This is the white C key of an organ manual, 4,800 a year, struck with up to 20 N at its front. In mm from its front (x back), the middle of its rear slot (y) and its top (z), it may fill y 7.05 to −16.45 as far as x 51, where a black key begins, and ±7.05 behind that, but only ±4.55 from x 185 to 195, where the knuckles and clips on the rod stand. It turns 3° on a fixed 3 mm rod at x 190, z −8, and must go on from the front. A spring with 0.6 mm wire pulls its tail down at x 205 with 7.8 N. A shelf with felts at x 68 to 80 stops it: felt faces at z −22.2 for the pressed key and z −29.4, from below, for the rest position. A rubber-covered finger 8.6 wide at x 59.6, top z −10.5, guides it, and it presses two rubber domes with 6.4 mm crowns at x 118 and 132, z −16. A 36 x 5 x 5 steel bar is glued under its front.

At 4,800 a year, with this many working faces, the key is an ABS injection moulding. It is hollow and open below, with walls of about 2 mm and 0.5° of draft, which narrows the head from 23.0 mm at the mould's base plane to 22.4 at the top.

The rear hub has a 3.2 mm bore with a mouth 2.7 mm wide facing backward. Pushed back, the key snaps over the 3 mm rod; a slit ahead of the bore lets the lower jaw spring. Playing loads are vertical and do not pull it out of the mouth.

A hook reaches under the shelf and meets the lower felt at rest. The side walls, ending at z −16, land on the upper felt after 3°. The stem's channel narrows upward with the draft and leaves the guide finger between 0.1 and 0.3 mm a side over the stroke.

Two tubes from the ceiling end in flat rings, 4.2 mm inside and 6.6 outside, which cover the dome crowns. A 2.5 mm hole lets the spring hook round the end of the tail.

CAD program (CadQuery, mm):

```python
"""Key C, a white key; x = 0 is its front, y = 0 the middle of its rear slot and z = 0 its top."""

from math import radians, tan
import cadquery as cq

OCTAVE = 164.5
WHITE = OCTAVE / 7
NOTES = "C C# D D# E F F# G G# A A# B".split() * 4 + ["top C"]
SLOTS = [3 * WHITE / 5] * 5 + [4 * WHITE / 7] * 7  # widths at the rear, C to B
SLOT_Y = [-(n // 12 * OCTAVE + sum(SLOTS[:n % 12]) + SLOTS[n % 12] / 2) for n in range(len(NOTES))]
KEY_WALL, KEY_GAP, KEY_DRAFT, KEY_DEPTH, KEY_NOSE = 2, 0.5, 0.5, 16, 8
HEAD_END = 50
STEM_END, HUB_WIDTH, CHANNEL = 180, 9, 9.4
BLACK_HIGH = 12
PIVOT_X = 190
PIVOT_Z = -8
ROD_D = 3
BORE_D = 3.2
HOOK_X, HOOK_THROAT, HOOK_TIP, HOOK_BOTTOM = 54, 63, 76, -34.5
SNAP, JAW_ROOT, JAW_SLIT, HUB_BOTTOM = 0.3, 182, 1.2, -12  # the key clips onto the rod from the front
SPRING_X = 205
TAIL_Z = -KEY_WALL
FOOT_RING = (4.2, 6.6)  # inside and outside of the flat feet that press the domes
FELT_T = 3
SHELF_Z = -26.4
HOOK_TOP = SHELF_Z - FELT_T
DOMES = {132: 1.3, 118: 2.5}  # x: the dome's travel to contact; they close 4.3 and 6.6 into the stroke of 10 at the key's front


def key_underside(spring_x):
    """The lower edge of a key's walls, from front to tail, without the throat of its hook."""
    return [(-2, -1.6), (2.4, -1.6), (2.8, -KEY_NOSE), (22, -KEY_NOSE), (HEAD_END, -KEY_DEPTH), (HOOK_X, -KEY_DEPTH),
            (HOOK_X + 1, HOOK_BOTTOM), (HOOK_TIP - 1, HOOK_BOTTOM), (HOOK_TIP, -KEY_DEPTH), (STEM_END - 2, -KEY_DEPTH),
            (STEM_END + 2, HUB_BOTTOM), (PIVOT_X + 4, HUB_BOTTOM), (spring_x - 3.5, TAIL_Z), (spring_x + 3, TAIL_Z)]


def hook_throat():
    return (
        cq.Workplane("XZ")
        .polyline([(HOOK_THROAT, HOOK_TOP), (HOOK_TIP + 2, HOOK_TOP),
                   (HOOK_TIP + 2, -KEY_DEPTH), (HOOK_THROAT, -KEY_DEPTH)])
        .close()
        .extrude(WHITE, both=True)
    )


def pivot_jaws():
    """The bore, its flared mouth to the rear, and the slit that lets the lower jaw spring."""
    lip, throat, mouth = (ROD_D - SNAP) / 2, 1.5, 10
    flare = (mouth - throat) * tan(radians(10))
    pivot = (PIVOT_X, 0, PIVOT_Z)
    bore = cq.Workplane("XZ", origin=pivot).circle(BORE_D / 2).extrude(WHITE, both=True)
    funnel = (
        cq.Workplane("XZ", origin=pivot)
        .polyline([(0, -lip), (throat, -lip), (mouth, -lip - flare), (mouth, lip + flare), (throat, lip), (0, lip)])
        .close()
        .extrude(WHITE, both=True)
    )
    slit = (
        cq.Workplane("XZ", origin=((JAW_ROOT + PIVOT_X) / 2, 0, PIVOT_Z))
        .slot2D(PIVOT_X - JAW_ROOT, JAW_SLIT)
        .extrude(WHITE, both=True)
    )
    return bore.union(funnel).union(slit)


def white_head(note):
    """y of the head's bass and treble edges, from the middle of the key's slot."""
    n = NOTES.index(note)
    bass = -WHITE * sum("#" not in lower for lower in NOTES[:n]) - SLOT_Y[n]
    return bass - KEY_GAP / 2, bass - WHITE + KEY_GAP / 2


def key_boss():
    """A tube from the foot up to the key's ceiling, tied to both walls."""
    (inside, outside), height = (d / 2 for d in FOOT_RING), KEY_DEPTH + BLACK_HIGH
    lean = height * tan(radians(KEY_DRAFT))
    return (
        cq.Workplane("XY")
        .rect(1.1, 2 * WHITE)
        .extrude(height, taper=-KEY_DRAFT)
        .union(cq.Workplane(obj=cq.Solid.makeCone(outside, outside + lean, height)))
        .cut(cq.Workplane(obj=cq.Solid.makeCone(inside, inside - lean, height)))
    )


def key_hollow(note):
    """The room inside a key. The two bosses left in it end in flat rings that cover the crowns of the domes."""
    bass, treble = white_head(note)
    front, rear, side = HEAD_END - 0.4, STEM_END - KEY_WALL, CHANNEL / 2
    tail, hub = SPRING_X + 2.5, HUB_WIDTH / 2 - KEY_WALL
    height = -HOOK_BOTTOM - KEY_WALL
    hollow = (
        cq.Workplane("XY", origin=(0, 0, HOOK_BOTTOM))
        .polyline([(front, -side), (rear, -side), (rear, -hub), (tail, -hub),
                   (tail, hub), (rear, hub), (rear, side), (front, side)])
        .close()
        .extrude(height, taper=KEY_DRAFT)
    )
    head = (
        cq.Workplane("XY", origin=((4 + HEAD_END - KEY_WALL) / 2, (bass + treble) / 2, HOOK_BOTTOM))
        .rect(HEAD_END - KEY_WALL - 4, bass - treble - 2 * KEY_WALL)
        .extrude(height, taper=KEY_DRAFT)
    )
    hollow = hollow.union(head)
    for x in DOMES:
        hollow = hollow.cut(key_boss().translate((x, 0, -KEY_DEPTH)))
    return hollow


note = "C"

half = (SLOTS[NOTES.index(note) % 12] - KEY_GAP) / 2
bass, treble = white_head(note)

head = (
    cq.Workplane("XY", origin=(HEAD_END / 2, (bass + treble) / 2, HOOK_BOTTOM))
    .placeSketch(cq.Sketch().rect(HEAD_END, bass - treble).vertices("<X").fillet(1.5))
    .extrude(-HOOK_BOTTOM, taper=KEY_DRAFT)
)
stem = (
    cq.Workplane("XY", origin=((HEAD_END - 1 + STEM_END) / 2, 0, HOOK_BOTTOM))
    .rect(STEM_END - HEAD_END + 1, 2 * half)
    .extrude(-HOOK_BOTTOM, taper=KEY_DRAFT)
)
tail = (
    cq.Workplane("XY", origin=((STEM_END - 1 + SPRING_X + 1.3) / 2, 0, HOOK_BOTTOM))
    .rect(SPRING_X + 1.3 - STEM_END + 1, HUB_WIDTH)
    .extrude(-HOOK_BOTTOM, taper=KEY_DRAFT)
)
key = head.union(stem).union(tail).faces(">Z").edges().fillet(0.6)
key = key.cut(key_hollow(note))

edge = key_underside(SPRING_X)
below = (
    cq.Workplane("XZ")
    .polyline([(edge[0][0], HOOK_BOTTOM - 1), (edge[-1][0], HOOK_BOTTOM - 1), *edge[::-1]])
    .close()
    .extrude(WHITE, both=True)
)
key = key.cut(below).cut(hook_throat()).cut(pivot_jaws())

# the spring's hook goes round the end of the tail
key = key.cut(cq.Workplane("XY", origin=(SPRING_X - 2.6, 0, 0)).circle(2.5 / 2).extrude(5, both=True))

result = key
```
